- Job: trim round the two keys on top of a floor robot; it also keeps the keys from falling out when the robot is turned over.
- Datum: middle of the flat seat under the plate, z up.
- Seat: flat at z 0, with two round recesses of 18.4 mm at 13.5 mm either side of the middle.
- Surrounding cover: 2.4 mm thick, its top at z 2.4. Its opening has round ends and measures 52.6 x 24.6 mm under a 0.6 mm bevel at the top, 52.4 x 24.4 mm at the seat.
- Keys: 15.5 mm in diameter, centred in the recesses. Each has a 17.7 mm flange whose top rests 0.4 mm below the seat; one side of the flange is cut flat, 8.3 mm from the key's middle.
- The top should lie flush with the cover, and a finger should find the keys by touch.
- Indoor use, skin grease, household cleaners.
- 50,000 a year.

The plate has to fill an opening, guide the eye and finger, and hold two keys down. I mould it in ABS, 2.4 mm thick to end flush, with 1 degree of draft.

It is 52 x 24 mm, which leaves at least 0.2 mm all round in the tapered opening. A 0.4 mm chamfer on the top edge hides small differences in height.

The key holes are 16.2 mm under their bevel and taper to 16.03 mm at the seat. That gives the 15.5 mm keys nearly 0.3 mm a side and still covers 0.8 mm of their flanges, and 0.3 mm at the flat. A shallow bevel, 18 mm across, leads the finger to each key.

The underside stays flat. Outside the two recesses it has about 590 mm² of contact with the seat, enough for double-sided tape, so no screw or hook shows. The tape should be no thicker than 0.1 mm, since it lifts the top above the cover by its own thickness; the chamfer hides that much.

The model, in FreeCAD:

```python
"""Button plate. The origin is the robot's: the middle of the seat lies at x -129, y 0, z 75.6, and the keys stand in a row along y."""

import FreeCAD as App
import Part
from FreeCAD import Vector
from math import radians, tan

SIDES = (-1, 1)  # left, right
DRAFT = 1
DECK_Z = 78
SHELL_TOP = 75.6
KEY_X, KEY_Y, KEY_D = -129, 13.5, 16
KEY_PLATE = (52, 24)


def level(shape, z):
    """Picks the edges that lie at a height."""
    return [e for e in shape.Edges if all(abs(v.Z - z) < 1e-4 for v in e.Vertexes)]


def holes(places, d, z0, z1, draft=0):
    """Round cutters from z0 down to z1, narrowing by the draft."""
    depth = z0 - z1
    r = d / 2
    return [Part.makeCone(r, r - depth * tan(radians(draft)), depth, Vector(x, y, z0), Vector(0, 0, -1)) for x, y in places]


def both(*places):
    """Each place and its mirror image on the other side of the robot."""
    return [(x, s * y) for x, y in places for s in SIDES]


height = DECK_Z - SHELL_TOP
end_y = (KEY_PLATE[0] - KEY_PLATE[1]) / 2
r_low = KEY_PLATE[1] / 2
r_high = r_low - height * tan(radians(DRAFT))

# a drafted middle with half a cone at each end
middle = Part.Face(Part.makePolygon([
    Vector(KEY_X - r_low, -end_y, SHELL_TOP),
    Vector(KEY_X + r_low, -end_y, SHELL_TOP),
    Vector(KEY_X + r_high, -end_y, DECK_Z),
    Vector(KEY_X - r_high, -end_y, DECK_Z),
    Vector(KEY_X - r_low, -end_y, SHELL_TOP),
])).extrude(Vector(0, 2 * end_y, 0))
end = Part.makeCone(r_low, r_high, height, Vector(KEY_X, end_y, SHELL_TOP), Vector(0, 0, 1), 180)
other_end = end.rotated(Vector(KEY_X, 0, 0), Vector(0, 0, 1), 180)

plate = middle.multiFuse([end, other_end]).removeSplitter()
plate = plate.makeChamfer(0.4, level(plate, DECK_Z))
for hole in holes(both((KEY_X, KEY_Y)), KEY_D + 0.2, DECK_Z, SHELL_TOP, 2):
    plate = plate.cut(hole)
for ring in holes(both((KEY_X, KEY_Y)), KEY_D + 2, DECK_Z, DECK_Z - 0.7, 60):  # a bevelled ring round each key
    plate = plate.cut(ring)

result = plate
Part.show(result)
```
